This is the outer tube of a reusable lancing pen, the part the fingers hold. A brass fitting is pressed into each end. Their knurled seats are 9.22 mm across, reaching 7 mm in from the front end and 6 mm in from the rear, and each closes with a 45° lip, 0.2 mm high, that widens to 9.6 mm. The lips' outer faces lie flush with the tube's ends, 79 mm apart. Between the fittings sits a moulded latch 8.9 mm across, whose arms swing out until their corners are about 4.5 mm from the axis. A hard thumb pushes the front fitting outward with 80 N. The tube may be up to 11 mm across and weigh up to 10 g. It is silver-coloured and wiped with alcohol daily; 100,000 are needed a year.

Two pressed fittings, a swinging latch and a 10 g limit call for a thin, true tube. Drawn stainless 304, 10 mm across with a 0.4 mm wall, is a stock form. It weighs 952 mm³ × 7.9 mg = 7.5 g, and it stands alcohol with only a brushed finish, so nothing can wear off.

The 9.2 mm bore stays as drawn. It makes the seats 0.02 mm tight, and their knurls take up the tube's tolerance. It also leaves 0.15 mm all round the latch and about 0.1 mm outside the arms at full swing.

The tube is cut off and faced to 79 mm. Each end gets an internal chamfer, 0.2 mm deep and opening to 9.6 mm, in which the fitting's lip lies flush. The 80 N puts only 80 / 12 = 7 MPa into the wall. The front seat sees it as 0.4 MPa of shear over about 180 mm² of bore, and a push-out test has to prove that the press fit holds.

The model, in FreeCAD:

```python
"""Barrel."""

import FreeCAD as App
import Part
from FreeCAD import Vector

BODY_D = 10
BARREL_L = 79
BARREL_BORE = 9.2
LIP_H = 0.2
LIP_D = BARREL_BORE + 2 * LIP_H
BARREL_MOUTH = [(0, LIP_D), (LIP_H, BARREL_BORE)]


def revolved(*rows):
    """The area between the axis and an outline, revolved about the X axis."""
    points = [(rows[0][0], 0), *[(x, d / 2) for x, d in rows], (rows[-1][0], 0)]
    outline = Part.makePolygon([Vector(x, y, 0) for x, y in points + points[:1]])
    return Part.Face(outline).revolve(Vector(0, 0, 0), Vector(1, 0, 0), 360)


barrel = revolved((0, BODY_D), (BARREL_L, BODY_D)).cut(
    revolved(*BARREL_MOUTH, *[(BARREL_L - x, d) for x, d in BARREL_MOUTH[::-1]])
)

result = barrel
Part.show(result)
```
